400 a year, please: the seat under a welded steel bridge from which a tilting gearbox hangs.

Datum is the seat's centre, x across the bridge's beam. Below it, two bearing lugs are bolted up from x −80 and +80. Each lug's top is 20 mm in x by 60 mm in y, with M8 threads at y ±20; the screws come from above. Above it, the beam, a steel tube 60 mm wide, crosses along y. An 8 mm steel rib stands on the seat along the x axis, straddles the beam and reaches x ±90. Beam and rib are welded to the seat.

When the gearbox tilts, each lug pushes or pulls vertically with up to 6.1 kN, acting at x ±78. The space is under a hood, damp, with cement dust.

The lugs need a flat, weldable face that doesn't flex when they pull. That is a plain plate, laser cut from S355 with its holes and powder coated with the frame.

At 190 × 70 mm it reaches 5 mm past the lugs on every outer side. The corners have a 6 mm radius. Four 9 mm holes at x ±80, y ±20 leave the M8 screws some play to align the bearings.

Thickness follows from the rib. Without it, 6.1 kN at 48 mm from the beam's edge would put 392 MPa into an 8 mm plate, past the yield of 355 MPa. With the rib carrying the ends, the plate only bends from the rib's face out to the screws: 3.05 kN × 16 mm. Counting just a 30 mm strip at each end, that is about 153 MPa, so 8 mm is enough.

The part in build123d (millimetres):

```python
"""Bridge pad."""

from math import acos, sin, tan
from build123d import *

SIDES = (-1, 1)
PAD = (190, 70, 8)
CROSS_X = 68
LUG_T = 20
BRIDGE_LUG_SCREW = 20
LUG_GAP = 2


def outline(points):
    """A face through corners (x, y) or (x, y, radius)."""
    corners, edges = [], []
    for a, b, c in zip([points[-1], *points[:-1]], points, [*points[1:], points[0]]):
        at = Vector(*b[:2])
        if len(b) < 3 or not b[2]:
            corners.append((at,))
            continue
        u, v = (Vector(*a[:2]) - at).normalized(), (Vector(*c[:2]) - at).normalized()
        half = acos(u.dot(v)) / 2
        corners.append((at + u * (b[2] / tan(half)), at + (u + v).normalized() * (b[2] / sin(half) - b[2]), at + v * (b[2] / tan(half))))
    for this, following in zip(corners, [*corners[1:], corners[0]]):
        if len(this) == 3:
            edges.append(Edge.make_three_point_arc(*this))
        if (this[-1] - following[0]).length > 1e-6:
            edges.append(Edge.make_line(this[-1], following[0]))
    face = Face(Wire(edges))
    return face if face.normal_at().Z > 0 else -face


def oblong(x0, x1, y0, y1, r=0):
    return [(x0, y0, r), (x1, y0, r), (x1, y1, r), (x0, y1, r)]


def square_of(x, y=None):
    return [(i * x, j * (x if y is None else y)) for i in SIDES for j in SIDES]


def prism(points, height, plane=Plane.XY, holes=(), mode=Mode.ADD):
    """Extrudes an outline, less its round holes (x, y, d), from the plane."""
    rounds = [Wire.make_circle(d / 2, Plane((x, y, 0))) for x, y, d in holes]
    extrude(plane * Face(outline(points).outer_wire(), rounds), height, dir=plane.z_dir, mode=mode)


BRIDGE_LUG_X = CROSS_X + LUG_GAP + LUG_T / 2

with BuildPart() as part:
    prism(oblong(-PAD[0] / 2, PAD[0] / 2, -PAD[1] / 2, PAD[1] / 2, 6), PAD[2], holes=[(*p, 9) for p in square_of(BRIDGE_LUG_X, BRIDGE_LUG_SCREW)])

result = part.part
```
